Over rough ground a 2.5 kg battery, 151 x 65 x 94 mm give or take 1 mm, must stay put on a robot's aluminium floor, between foam pads that are 3.6 mm thick when squeezed, two below it and two of 40 x 24 mm on top, 53 mm either side of the middle, which push up with 134 N together. With the battery's middle on the floor as datum, the floor has 6.6 mm holes 95 mm to either side along its length, and at one end two wire terminals, each 9.6 mm wide, stand 22.5 mm either side of the centre line and stick out 7.5 mm past the battery. Apart from loose wires, other equipment begins 49 mm from the centre line fore and aft, the battery must come out with hand tools, and 120 brackets go into a year's robots.

Bolting down one piece should squeeze the foam by the right amount without any feel. A rigid hat over the battery does that: its inside height is 94 + 2 x 3.6 = 101.2 mm, and its feet stop on the floor.

The strip is 25.4 mm wide. That covers the 24 mm pads and passes between the terminals with 5 mm on each side. Its legs hold the battery endways with 0.8 mm of play at each end. Two ears, 50 mm wide and 24 mm deep, reach down the long sides and stop it sliding across.

I cut one cross-shaped blank of 3.04 mm 5052-H32 by laser and bend it; no welding is needed. Each pad pushes with 67 N, 23.3 mm from a leg, so the strip sees 67 x 23.3 / 39.1 mm³ = 40 MPa, well below yield. Each foot has one 6.6 mm hole.

CAD program (CadQuery, mm):

```python
"""Battery bracket. A hat over the battery's length, with an ear down each of its sides. The feet stand on z = 0."""

import cadquery as cq

M6_HOLE = 6.6
PAN_T, PAN_R = 3.04, 4
BATTERY_L = 151
BATTERY_W = 65
BATTERY_H = 94
PAD_SQUEEZED = 3.6
BRACKET_W, BRACKET_PLAY, BRACKET_FOOT = 25.4, 0.8, 26
BRACKET_T, BRACKET_R = PAN_T, PAN_R
BRACKET_H = BATTERY_H + 2 * PAD_SQUEEZED + BRACKET_T
BRACKET_BOLT_X = 95
EAR_W, EAR_H = 50, 24
SIDES = (-1, 1)


def mirrored(half):
    """The points of a symmetric section, from those of its right half."""
    return [(-x, y) for x, y in half[::-1]] + list(half)


BRACKET_IN = BATTERY_L / 2 + BRACKET_PLAY
EAR_IN = BATTERY_W / 2 + BRACKET_PLAY

leg, toe, under = BRACKET_IN + BRACKET_T, BRACKET_IN + BRACKET_T + BRACKET_FOOT, BRACKET_H - BRACKET_T
outside = mirrored([(leg, BRACKET_H), (leg, BRACKET_T), (toe, BRACKET_T)])
inside = mirrored([(BRACKET_IN, under), (BRACKET_IN, 0), (toe, 0)])


def at_bend(edge):
    """True for the edges at the bends, False for those at the tips of the feet."""
    return abs(edge.Center().x) < toe - 1


hat = (
    cq.Workplane("XZ")
    .polyline(outside + inside[::-1])
    .close()
    .extrude(BRACKET_W / 2, both=True)
    .edges("|Y exc (<Z or >Z)")
    .filter(at_bend)
    .fillet(BRACKET_R)
    .edges("|Y and (<Z or >Z)")
    .filter(at_bend)
    .fillet(BRACKET_R + BRACKET_T)
)

ear_plane = cq.Workplane("XY", origin=(0, 0, BRACKET_H - EAR_H))
ears = (
    ear_plane.box(EAR_W, 2 * (EAR_IN + BRACKET_T), EAR_H, centered=(True, True, False))
    .edges("|X and >Z")
    .fillet(BRACKET_R + BRACKET_T)
)
between_ears = (
    ear_plane.box(EAR_W, 2 * EAR_IN, EAR_H - BRACKET_T, centered=(True, True, False))
    .edges("|X and >Z")
    .fillet(BRACKET_R)
)

bracket = (
    hat.union(ears.cut(between_ears))
    .copyWorkplane(cq.Workplane("XY", origin=(0, 0, BRACKET_T)))
    .pushPoints([(s * BRACKET_BOLT_X, 0) for s in SIDES])
    .hole(M6_HOLE)
)

result = bracket
```
